This piston drives a locking plunger on a spin dryer's motor; plan for 300 a year. Distances run outward from the motor axis, with the piston at rest. It moves 7 mm inward.

- Cylinder: 28 mm anodised bore. Its floor, at 80 mm, is the inner stop and has a 13 mm opening. Air ports 4.2 mm wide are centred at 83.5 and 113 mm, and must stay open.
- Plunger: 7.96 mm tail, with an 11.92 mm shoulder at 87 mm and a circlip at 104 mm. An O-ring on the tail, 8.6 mm across when free, seals in the piston.
- Outer stop: a flat face at 104 mm, 22 mm across with a 15 mm recess.
- Bore seal: a 23.5 x 2.5 mm O-ring.

Dry air acts on either side, at 4.8 bar at most. If air fails, a spring must withdraw everything alone, with only 59 N left at the end, so seal drag has to stay low.

Low drag and two hard stops shape this part. I turn it from acetal rod, which slides on the anodised bore if it touches.

The body is 18 mm across and 17 mm long, filling the space between shoulder and circlip. Its ends are the stops. The outer one is loaded most: return air on 503 mm² gives 241 N, the spring adds 59 N, and 300 N on a ring of 78 mm² is 3.9 MPa.

The sealing land is 27.8 mm across and 9 mm long. It begins 7 mm from the inner end, so at full stroke it stays 1.4 mm clear of the inner port. At the other end 1 mm of body keeps it off the outer stop, so air reaches its face.

The O-ring groove has a 23.55 mm root. That squeezes the 2.5 mm cord to 2.23 mm, only 11%, to keep drag low.

A 0.5 mm chamfer opens the 8 mm bore to 9 mm, which leads it over the plunger's O-ring.

The model, in FreeCAD:

```python
"""Piston; z runs outward from its inner end, which rests 87 mm from the motor axis."""

import FreeCAD as App
import Part
from FreeCAD import Vector

EDGE = 0.5  # usual chamfer
CYLINDER_AT = 44
CYLINDER_L = 74
AIR_BORE = 28
AIR_FLOOR = 36
STROKE = 7
CUP_L = 14
PIN_D = 8
PISTON_AT = CYLINDER_AT + AIR_FLOOR + STROKE
HOUSING_AT = CYLINDER_AT + CYLINDER_L
PISTON_L, PISTON_BOSS, PISTON_LAND = HOUSING_AT - CUP_L - PISTON_AT, 18, (7, 16)
PISTON_GROOVE = (23.55, 10, 3.15)


def boss(d, low, high):
    return Part.makeCylinder(d / 2, high - low, Vector(0, 0, low))


def groove(d, root, low, width):
    return boss(d, low, low + width).cut(boss(root, low, low + width))


def rims(piece, *places):
    """The round edges at these (diameter, height)."""
    return [e for e in piece.Edges if isinstance(e.Curve, Part.Circle) for d, z in places
            if abs(2 * e.Curve.Radius - d) < 1e-4 and (e.Curve.Center - Vector(0, 0, z)).Length < 1e-4]


land = AIR_BORE - 0.2
piston = boss(PISTON_BOSS, 0, PISTON_L)  # its ends are the stops and keep the ports clear
piston = piston.fuse(boss(land, *PISTON_LAND)).removeSplitter()
piston = piston.cut(groove(land, *PISTON_GROOVE))
piston = piston.cut(boss(PIN_D, 0, PISTON_L))
piston = piston.makeChamfer(EDGE, rims(piston, (PIN_D, 0), *[(land, z) for z in PISTON_LAND]))

result = piston
Part.show(result)
```
